The bladed rotor of an oil-free turbomolecular pump, for 600 L/s of nitrogen. It spins at 35,000 rpm, clockwise from above. Heights are from the base's top face, in mm.

- Shaft: 34.7 face at 146, with a 12.034 spigot 21 high and six M5 threads on a 24 circle.
- Fixed column inside: 118 across up to 15 with its screw heads, then 88 up to 131, tapering to 71 at 144.
- Seven fixed blade rows. Lower edges at 71, 83, 95 (4 high, bore 143); 107, 125 (7 high, bore 119); 143, 173 (12 high, bore 95).
- Wall around the blades: bore 178.
- Below 62, a ring with spiral grooves, bore 141.6, needs a smooth drum turning inside it.
- Under the drum, the base's top face has a ring channel for the gas, 120 to 154 across and 22 deep.
- Landings shift blade tips 0.3 sideways and 0.4 lengthways.
- It meets chlorine and fluorine compounds, reaches 120 °C, and cools mainly by radiation.
- It must be balanced without cutting its surface.
- Yearly number: 500.

Eight blade rows and the drum are one piece, a bell over the column, so no joint between discs has to survive the speed. It is turned from a 7075-T6 forging and milled on five axes.

The skirt, 128 to 140 mm across, sees 2,810 kg/m³ × (246 m/s)² = 170 MPa. I estimate a peak of 225 MPa in the bell, against a yield of at least 420 MPa at room temperature, and less when hot. The 0.8 mm gap round the skirt covers spin growth, heat and a landing.

Blades reach 176 mm, 1 mm from the wall. Two rows at 40° take in gas, two at 30° and four at 20° compress it. Their upper edges lead, which knocks molecules downward. Even the tightest row leaves 4 mm between blades at the root for the cutter.

The hub's 12 mm bore is 0.034 mm tight on the spigot; six screws back it up. Two grooves 1.5 mm deep, in skirt and top well, take epoxy weights. Black nickel resists the gas and radiates heat.

The model, in FreeCAD:

```python
"""Rotor."""

import FreeCAD as App
import Part
from FreeCAD import Vector
from math import radians, sin, tan


class Stage:
    def __init__(self, hub_r, angle, blade_t, rotor_h, rotor_blades, stator_h):
        self.hub_r = hub_r
        self.angle = angle
        self.blade_t = blade_t
        self.rotor_h = rotor_h
        self.rotor_blades = rotor_blades
        self.stator_h = stator_h


AXIS = Vector(0, 0, 1)
EDGE = 0.5
CLEAR = {3: 3.4, 4: 4.5, 5: 5.5, 6: 6.6, 10: 12}
TIP_R = 88
BLADE_GAP = 1
BLADE_LAND = 0.4
LOWER = Stage(70, 20, 1, 6, 30, 4)
MIDDLE = Stage(58, 30, 1.2, 9, 30, 7)
UPPER = Stage(46, 40, 1.2, 16, 20, 12)
STAGES = [LOWER] * 3 + [MIDDLE] * 2 + [UPPER] * 2
DRAG_L = 62
LEVELS = [DRAG_L + LOWER.rotor_h + 3 * BLADE_GAP]
for s in STAGES:
    LEVELS.append(LEVELS[-1] + s.stator_h + s.rotor_h + 2 * BLADE_GAP)
ROTOR_ROWS = [(LOWER, LEVELS[0] - BLADE_GAP - LOWER.rotor_h)] + [(s, z + s.stator_h + BLADE_GAP) for s, z in zip(STAGES, LEVELS)]
SKIRT_BORE = 64
BELL_R = 45
WEB_Z = 146
WEB_T = 10
WELL_R = 28
HUB_SCREWS = (12, 6, 30)  # a circle of holes: radius, count, start
BOSS_R, BOSS_TOP = 18, WEB_Z + 20  # its top stands clear of the web's stress, and stays tight on the spigot at full speed and 120 C
BALANCE_DEPTH, SKIRT_GROOVE, WELL_GROOVE = 1.5, (4, 9), (192, 197)  # epoxy weights lie in these grooves, so balancing leaves the plating whole
SPIGOT_R = 6
FACING = 0.5  # stock above each hub, turned off together with the blades that end flush with it

top = LEVELS[-1] - BLADE_GAP
step1, step2 = [LEVELS[STAGES.index(stage)] - BLADE_GAP for stage in (MIDDLE, UPPER)]


def around(radius, count, start, z=0):
    spoke = Vector(radius, 0, z)
    return [App.Rotation(AXIS, start + 360 / count * i).multVec(spoke) for i in range(count)]


def section(*corners):
    """Half section of a turned piece. A corner is (r, z), or (r, z, "chamfer" or "fillet", size)."""
    points = [Vector(corner[0], 0, corner[1]) for corner in corners]
    blends = []
    for i, corner in enumerate(corners):
        p = points[i]
        if len(corner) == 2:
            blends.append((p, None, p))
            continue
        blend, size = corner[2:]
        back = (points[i - 1] - p).normalize()
        ahead = (points[(i + 1) % len(points)] - p).normalize()
        if blend == "chamfer":
            blends.append((p + back * size, None, p + ahead * size))
        else:
            half = back.getAngle(ahead) / 2
            reach = size / tan(half)
            middle = p + (back + ahead).normalize() * (size / sin(half) - size)
            blends.append((p + back * reach, middle, p + ahead * reach))

    edges = []
    for i, (start, middle, end) in enumerate(blends):
        if middle is not None:
            edges.append(Part.Arc(start, middle, end).toShape())
        elif start != end:
            edges.append(Part.makeLine(start, end))
        edges.append(Part.makeLine(end, blends[(i + 1) % len(blends)][0]))
    return Part.Face(Part.Wire(edges))


def sleeve(r0, r1, length):
    return Part.makeCylinder(r1, length).cut(Part.makeCylinder(r0, length))


def blade_row(stage, height, count, r0, r1, lean, spare=0):
    """Flat radial blades with a land on both edges; with lean 1 their upper edges lead counter-clockwise.
    Spare lengthens them upwards, for facing."""
    slope, half = tan(radians(stage.angle)), stage.blade_t / 2 / sin(radians(stage.angle))
    heel, nose = height / 2 / slope - half, (height / 2 - BLADE_LAND) / slope + half
    corners = [(-nose, BLADE_LAND), (-nose, 0), (-heel, 0), (nose, height - BLADE_LAND),
               (nose, height + spare), (heel + spare / slope, height + spare)]
    points = [Vector(0, lean * y, z) for y, z in corners]
    blade = Part.Face(Part.makePolygon(points + points[:1])).extrude(Vector(r1 + 1, 0, 0))
    blade = blade.common(sleeve(r0, r1, height + spare).rotated(Vector(), AXIS, 180)).Solids[0]
    return [blade.rotated(Vector(), AXIS, 360 / count * i) for i in range(count)]


def drum(stage, z0, z1):
    """Solid hub from z0 to z1 with all blades of the stage, faced at z1."""
    blades = []
    for s, z in ROTOR_ROWS:
        if s is stage:
            spare = FACING if z + stage.rotor_h == z1 else 0
            row = blade_row(stage, stage.rotor_h, stage.rotor_blades, stage.hub_r - 1, TIP_R, -1, spare)
            blades += [blade.translated(Vector(0, 0, z)) for blade in row]
    hub = Part.makeCylinder(stage.hub_r, z1 + FACING - z0, Vector(0, 0, z0))
    return hub.multiFuse(blades).cut(Part.makeCylinder(TIP_R + 1, 2 * FACING, Vector(0, 0, z1)))


def bell_section():
    """The bell's inside, with room for the blades outside; the slope from the foot chamfers the skirt."""
    r = TIP_R + 1
    foot = LOWER.hub_r - EDGE
    return section((SKIRT_BORE, 0, "chamfer", EDGE), (foot, 0), (r, r - foot), (r, top),
                   (WELL_R, top, "chamfer", 1), (WELL_R, WEB_Z + WEB_T, "fillet", 4), (BOSS_R, WEB_Z + WEB_T, "fillet", 4),
                   (BOSS_R, BOSS_TOP), (SPIGOT_R, BOSS_TOP), (SPIGOT_R, WEB_Z, "chamfer", EDGE), (BELL_R - 9, WEB_Z, "fillet", 3),
                   (BELL_R, WEB_Z - 13, "fillet", 8), (BELL_R, step1 - 6, "fillet", 8), (SKIRT_BORE, step1 - 6 - SKIRT_BORE + BELL_R, "fillet", 8))


# turns clockwise seen from the inlet; at full speed the bell bears 225 MPa and grows 0.2 on the radius
rotor = drum(LOWER, 0, step1).multiFuse([drum(MIDDLE, step1, step2), drum(UPPER, step2, top)])
rotor = rotor.common(bell_section().revolve(Vector(), AXIS, 360))
for r, (z0, z1) in ((SKIRT_BORE, SKIRT_GROOVE), (WELL_R, WELL_GROOVE)):
    rotor = rotor.cut(Part.makeCylinder(r + BALANCE_DEPTH, z1 - z0, Vector(0, 0, z0)))
for place in around(*HUB_SCREWS, z=WEB_Z):
    rotor = rotor.cut(Part.makeCylinder(CLEAR[5] / 2, BOSS_TOP - WEB_Z, place))

result = rotor
Part.show(result)
```
